A gantry's carriage is caught at each end of its travel by a shock absorber with an M16 x 1 thread, which stands through an end cap. This part locks the absorber.

- Hold the absorber against the cap's inner face through blows of 1,400 N.
- The absorber's stop face stands 18 mm from that cap face. If someone screws it back too far, this part must stop the carriage no more than 1 mm late; the piston has 3 mm left before it hits its own cap.
- Stay within 13.5 mm of the absorber's axis, and within 10.9 mm of it from 14 mm off the cap onward, where the carriage's plate passes.
- A fitter tightens it with an open-end spanner, which has only about 90 degrees to swing. The thread decides at what angle the part seats.
- Dusty indoor air; 300 a year.

The part is a lock nut and a back-up stop in one, so I turn it from stainless 303 bar with M16 x 1 right through.

It is 17.5 mm long. With the absorber's face at 18 mm, the carriage reaches the sleeve 0.5 mm late, and the piston still has 2.5 mm. The end ring between 16 and 19 mm diameter has 82 mm². Even if the carriage meets only a third of it, 1,400 N press it with 51 MPa. But that is the force while the absorber brakes. Screwed back by its whole stroke, it leaves the sleeve 13 kg at 1 m/s, which is 6.5 J. To stop them within the 0.5 mm that remain of the permitted 1 mm takes 13,000 N on average, or 470 MPa on that third, about twice the yield strength of annealed 303. So the sleeve holds a slow carriage, but a blow at full speed dents its nose and can bring the carriage more than 1 mm late. Set the absorber's face to 18 mm and try it at creeping speed before the gantry runs fast, and replace a sleeve that was struck at speed.

For the spanner, the 9 mm next to the cap are a hexagon of 19 across flats. It offers a new grip every 60 degrees, within the 90 available, whatever angle the thread seats at. Two flats alone would need 180. The body is 21 mm in diameter, which trims the hexagon's corners and clears the passing plate by 0.4 mm. The nose has a 1 mm chamfer.

CAD program (build123d, mm):

```python
"""Stop sleeve. Locks the absorber, M16 x 1, whose face sets the end position. With the absorber screwed back, it keeps the piston off the cap."""

from build123d import *

CUT = Mode.SUBTRACT
Y_STROKE = 500
BARREL_L = 650
LOWER_DRIVER_L = 114
STOP_SLEEVE_D = 21
STOP_SLEEVE_AF = 19
Y_STOP_X = (Y_STROKE + LOWER_DRIVER_L) / 2
STOP_SLEEVE_L = BARREL_L / 2 - Y_STOP_X - 0.5


def turned(profile, mode=Mode.ADD):
    """Revolves a list of (radius, z) about z."""
    with BuildSketch(Plane.XZ) as half:
        Polygon(*profile, align=None)
    revolve(half.sketch, Axis.Z, mode=mode)


def groove(outer, root, start, end):
    return [(outer / 2, start), (root / 2, start), (root / 2, end), (outer / 2, end)]


def stop_sleeve_profile():
    r = STOP_SLEEVE_D / 2
    return [(8, 0), (r - 0.5, 0), (r, 0.5), *groove(STOP_SLEEVE_D, STOP_SLEEVE_D - 1, 11, 13), (r, STOP_SLEEVE_L - 1), (r - 1, STOP_SLEEVE_L), (8, STOP_SLEEVE_L)]


STOP_SLEEVE_FLAT = 9  # a hexagon for a spanner of 19, which the barrel leaves only a quarter turn

with BuildPart() as part:
    turned(stop_sleeve_profile())
    with BuildSketch():
        Circle(STOP_SLEEVE_D)
        RegularPolygon(STOP_SLEEVE_AF / 2, 6, major_radius=False, rotation=30, mode=CUT)
    extrude(amount=STOP_SLEEVE_FLAT, mode=CUT)

result = part.part
```
